- Closes the service opening at the back of a robot's elbow, and is where the cable harness goes in.
- Heights count from the elbow axis, widths from the middle.
- Housing face: about 156 wide, from height 22 to 224, widest at 140. Its edge is a superellipse, of power 2.8 above and 2.4 below.
- M4 threads: (±55, 200), (±67, 102), (±52, 58).
- A motor's end lies level with the face, 54 across, at height 80.
- Harness gland: M40, 50 across flats, at (0, 142), with 12 mm of thread and a nut inside.
- Air fitting and signal socket: M14 at (±17, 182), with 14 mm of thread and nuts inside.
- The harness is clamped on the elbow before it gets here, so it doesn't pull. But the gland holds the four leads that run on to the wrist, two of 5.5 mm and two of 5 mm, and the forearm twists them by up to 178° each way over the next 550 mm.
- A foam gasket, 1 mm when squeezed, keeps out dust and oil mist.
- 800 a year.

The harness doesn't pull on it, and its twist is weak. Even at a shear modulus of 100 MPa, high for soft leads, the four resist with 100 × 302 mm⁴ × 3.11 / 550 mm = 171 N mm, or 0.17 N m. The six screws are at least 78 mm from the gland and take under 1 N each, so this can be a light shell. I mould it in PC-ABS, 2.5 mm thick, with the outline of the housing's face.

The depth is 26. Gland and fittings need a flat to seal on, so the sides lean in and round over into a flat back. With the gasket that back stands 27 mm off the housing, and the longest threads, 14 mm, end 13 mm clear of its face. The motor's end, level with that face, is clear too. The gland's hole is 40.4 and the two others are 14.5, all made by pins in the mould.

The six screws stand in wells that open to the outside. They are drafted, so no slides are needed, and rounded by 2 where they break through the shell. Under each well the seat is 2.5 thick, with a 5.92 mm hole for a pressed-in metal sleeve. The gate is on the lower edge.

The model, in build123d:

```python
"""Rear cover, lying on its rim: x runs across, y is the height above the elbow axis, z points away from the housing."""

import math
from bisect import bisect
from collections import namedtuple
from functools import cache
from itertools import accumulate
from build123d import *

ELBOW_OFFSET = 140
X, Y, Z = Vector(1, 0, 0), Vector(0, 1, 0), Vector(0, 0, 1)
STOCK = 3
DRAFT = 1.5
GASKET = 1


def on(origin, way, x=None):
    """A plane at origin that faces the given way."""
    return Plane(origin, x_dir=x or (Y if abs(way.X) > 0.5 else X), z_dir=way)


def polar(r, angle):
    return r * math.cos(math.radians(angle)), r * math.sin(math.radians(angle))


def rod(d, low, high, at=Plane.XY, centre=(0, 0)):
    return Solid.make_cylinder(d / 2, high - low, at.shift_origin(at.from_local_coords(centre)).offset(low))


def hull(*circles):
    """The outline drawn tight round circles (x, y, radius), given anticlockwise."""
    ways = []
    for (x0, y0, r0), (x1, y1, r1) in zip(circles, circles[1:] + circles[:1]):
        ways.append(math.degrees(math.atan2(y1 - y0, x1 - x0) - math.acos((r0 - r1) / math.hypot(x1 - x0, y1 - y0))))
    spot = lambda c, a: Vector(c[0], c[1]) + Vector(*polar(c[2], a))
    edges = []
    for k, c in enumerate(circles):
        a, b = ways[k - 1], ways[k]
        edges.append(Edge.make_three_point_arc(spot(c, a), spot(c, a + (b - a) % 360 / 2), spot(c, b)))
        edges.append(Edge.make_line(spot(c, b), spot(circles[(k + 1) % len(circles)], b)))
    return Face(Wire(edges))


def drawn(outline, at, height, edge=0.0, draft=DRAFT):
    """An outline raised from a plane (sunk, if height is negative) with draft, its far edge rounded."""
    with BuildPart() as boss:
        extrude(outline if outline.normal_at().Z > 0 else -outline, abs(height), taper=draft)
        if edge:
            fillet(boss.faces().sort_by(Axis.Z)[-1].edges(), edge)
    solid = boss.solid() if height > 0 else boss.solid().mirror(Plane.XY)
    return solid.transform_shape(at.reverse_transform)


def section(x, y0, y1, z0, z1, above, below, mid, slope):
    """The outline across X at x, widest at mid; above and below say how full it is: 2 an ellipse, 6 nearly square."""
    y, half, edges = (y0 + y1) / 2, (y1 - y0) / 2, []
    for high, power in ((z1 - mid, above), (z0 - mid, below)):
        lean = min(slope * abs(high), 0.6 * half)
        turns = [k * math.pi / 400 for k in range(401)]
        rise = [abs(math.sin(t)) ** (2 / power) if 0 < k < 400 else 0 for k, t in enumerate(turns)]
        fine = [Vector(x, y + (half - lean * r) * math.copysign(abs(math.cos(t)) ** (2 / power), math.cos(t)), mid + high * r) for t, r in zip(turns, rise)]
        run = [0, *accumulate((b - a).length for a, b in zip(fine, fine[1:]))]
        spots = [(bisect(run, s := run[-1] * k / 16) - 1, s) for k in range(1, 16)]
        points = [fine[0], *(fine[i] + (fine[i + 1] - fine[i]) * ((s - run[i]) / (run[i + 1] - run[i])) for i, s in spots), fine[-1]]
        ways = [Vector(0, -lean, way * high).normalized() * (run[-1] / 16) for way in (1, -1)]
        edges.append(Edge.make_spline(points, ways, parameters=list(range(17)), scale=False))
    return Wire(edges)


Mould = namedtuple("Mould", "outside cores")  # a casting is its outside less its cores; the cores run on into their prints
ELBOW_REAR = 74
ELBOW_BACK = (-ELBOW_REAR - STOCK, 78, 22, 224, 2.8, 2.4)
REAR_COVER_SCREWS = [(side * x, z) for side in (1, -1) for x, z in ((55, 200), (67, 102), (52, 58))]


def elbow_row(s, half, low, high, above, below, inset=0):
    return s, inset - half, half - inset, low + inset, high - inset, above, below, ELBOW_OFFSET


COVER_WALL, SCALLOP = 2.5, 4.8
SCALLOP_ROOT, SCALLOP_FLOOR = 1.5, 1  # radii of a screw's well: where it meets the shell inside, and round its seat
REAR_COVER_LIP = 2  # where the wells break through the rear cover's outside
LIMITER = (4.4, 6, COVER_WALL + GASKET)
LIMITER_GRIP = 0.08
REAR_COVER_DEPTH = 26
GLAND_AT = (0, 142)
GLAND_M = 40
OUTLETS_AT, OUTLET_HOLE = ((17, 182), (-17, 182)), 14.5


def scallops(screws, outward, grow):
    """Open wells down to the screws' seats; grown by the wall, the steel that they keep out of the room."""
    reach = lambda p: Vector(*p) + outward(p) * 16
    return [(hull((*p, SCALLOP + grow), (reach(p).X, reach(p).Y, SCALLOP + 2 + grow))) for p in screws]


def cover_mould(outer, inner, screws, outward, height, holes=(), lip=0):
    with BuildPart() as outside:
        add(outer)
        with BuildPart(mode=Mode.PRIVATE) as wells:
            add([drawn(well, Plane.XY.offset(COVER_WALL), height, draft=-1) for well in scallops(screws, outward, 0)])
            fillet(wells.edges().group_by(Axis.Z)[0], SCALLOP_FLOOR)
        add(wells.part, mode=Mode.SUBTRACT)
        if lip:
            fillet(outside.edges(Select.NEW), lip)
    with BuildPart() as room:
        add(inner)
        add([drawn(well, Plane.XY.offset(-2), height + 4, draft=-1) for well in scallops(screws, outward, COVER_WALL)], mode=Mode.SUBTRACT)
        fillet(room.edges(Select.NEW).filter_by(lambda e: e.bounding_box().max.Z > 0), SCALLOP_ROOT)
    pins = [rod(LIMITER[1] - LIMITER_GRIP, -1, COVER_WALL + 0.5, centre=p) for p in screws] + [rod(d, height - 6, height + 0.5, centre=p) for p, d in holes]
    return Mould(outside.part, [room.part, *pins])


def from_axis_4(p):
    return (Vector(*p) - Vector(0, ELBOW_OFFSET - 14)).normalized()


def rear_cover_outline(inset):
    return Face(on((0, 0, 0), Y, Z) * section(*elbow_row(0, *ELBOW_BACK[1:], inset), 0))


@cache
def rear_cover_mould():
    def shape(wall, angles):
        depth, rows = REAR_COVER_DEPTH - wall, []
        for angle in angles:
            rise = math.sin(math.radians(angle)) / math.sin(math.radians(angles[-1]))
            outline = rear_cover_outline(wall + 2 * rise + (14 - wall) * (1 - math.cos(math.radians(angle))))
            rows.append(outline.outer_wire().moved(Pos(0, 0, rise * depth - (not angle) * bool(wall))))
        return Solid.make_loft(rows)
    outer, inner = shape(0, range(0, 90, 12)), shape(COVER_WALL, range(0, 91, 10))  # inside, the sides run into the floor without a crease
    holes = [(GLAND_AT, GLAND_M + 0.4), *[(p, OUTLET_HOLE) for p in OUTLETS_AT]]
    return cover_mould(outer, inner, REAR_COVER_SCREWS, from_axis_4, REAR_COVER_DEPTH, holes, REAR_COVER_LIP)


mould = rear_cover_mould()

with BuildPart() as casting:
    add(mould.outside)
    for core in mould.cores:
        add(core, mode=Mode.SUBTRACT)

result = casting.part
```
